- A fixed pivot inside a vacuum gate valve. Two links swing about it through some 72° and drive the gate.
- Datum: the pivot's axis.
- Pivot pin: 4 mm, held in both links.
- Links: one on each side, inner faces 8.2 mm apart, with round ends of 5 mm radius.
- Flange: 304, its face 6 mm from the datum. A pocket in it is 8.04 mm wide and 3 mm deep. One end wall lies 5.02 mm to the side of the datum, and 3 mm round reliefs, centred on its two corners and as deep as the pocket, leave room for square corners; on the other side the floor stops at an opening 5.5 mm away.
- Load: if the linkage jams as it starts to close, the air piston pushes with 1,040 N through a link leaning 35°. Allow 1,040 / cos 35° = 1,270 N in any direction across the pin.
- 250,000 cycles at 1e-8 mbar, with bakes at 150 °C. No trapped gas, no loose fixings.
- 400 needed yearly.

A small block with one eye is enough. It is 8 mm thick, which leaves each link 0.1 mm of side play, and 10 mm wide, so it reaches the pocket's end wall and stops short of the opening. The free end is round about the pin.

The foot fills the 3 mm pocket, and the pocket's walls set the pin's place and direction. I braze it in a vacuum furnace: the filler closes the narrow gap, so no gas is trapped, and the even heat pulls the pin aside less than a weld bead on one side would.

With the whole 1,270 N across the foot, bending at the flange face is 1,270 × 6 / (8 × 10² / 6) = 57 MPa. Annealed 304 yields at about 205 MPa, so the flange's own steel will do. It is milled from plate, with the 4 mm eye running right through, and tumbled to remove burrs that could drop into the vacuum.

CAD program (OpenSCAD, mm):

```openscad
// Anchor. About its pin; the foot is toward -x.

$fn = 96;

ANCHOR_H = 6;
FOOT_DEPTH = 3;
LINK_W = 10;
LINK_T = 8;
LINK_PIN = 4;

module anchor() {
    linear_extrude(LINK_T, center = true)
        difference() {
            union() {
                circle(d = LINK_W);
                translate([-ANCHOR_H - FOOT_DEPTH, -LINK_W / 2])
                    square([ANCHOR_H + FOOT_DEPTH, LINK_W]);
            }
            circle(d = LINK_PIN);
        }
}

anchor();
```
